Small pins in a moving steel finger pull a copper lead-frame strip through a press by its edge holes. Heights are measured down from the finger's underside.
- The finger is 6 mm thick, with a reamed 2 mm hole for each pin.
- The strip is 0.2 mm thick with 1.5 mm holes. For the feed it is lifted until its top is 4.8 mm below the finger.
- It then sinks by 5 mm and the finger travels back over it. The pin must be clear of it by then.
- The pin must place the strip within 0.05 mm and find a hole that is 0.4 mm out of line.
- If a strip jams, allow for 40 N on one pin.
- Up to 75 strokes a minute, 6,000 hours a year. No oil may reach the strip.
- 240 pins a year.

Placing the strip within 0.05 mm asks for a 1.4 mm pin in the 1.5 mm hole. That diameter reaches from 3 to 5.6 mm below the finger, so it spans the lifted strip at 4.8 to 5.0. A taper to 0.6 mm then ends the pin at 6.5 mm. The point enters a hole up to 0.45 mm out of line. Once the strip has sunk, its top is at 9.8 mm, 3.3 below the point.

The shank is 2.02 mm, a press fit through the full 6 mm of the finger. A short cone between the two diameters leads it into the hole and stiffens the root.

A jam is the worst case: 40 N on a 1.9 mm lever bends the 1.4 mm section with 76 N mm over 0.27 mm³, about 280 MPa. Hardened 420 carries that, resists wear from the strip and needs no oil against rust. The pin is turned from bar, hardened and ground.

CAD program (FreeCAD, mm):

```python
"""Feed pin."""

import FreeCAD as App
import Part
from FreeCAD import Vector

FINGER_T = 6
FEED_PIN_D = 1.4  # places the strip within 0.05 before it sinks onto the die

tip = Part.makeCone(0.6 / 2, FEED_PIN_D / 2, 6.5 - 5.6, Vector(0, 0, -6.5))
pin = Part.makeCylinder(FEED_PIN_D / 2, 5.6 - 3, Vector(0, 0, -5.6))
shoulder = Part.makeCone(FEED_PIN_D / 2, 2.02 / 2, 3 - 2, Vector(0, 0, -3))
shank = Part.makeCylinder(2.02 / 2, FINGER_T + 2, Vector(0, 0, -2))

feed_pin = tip.multiFuse([pin, shoulder, shank]).removeSplitter()

result = feed_pin
Part.show(result)
```
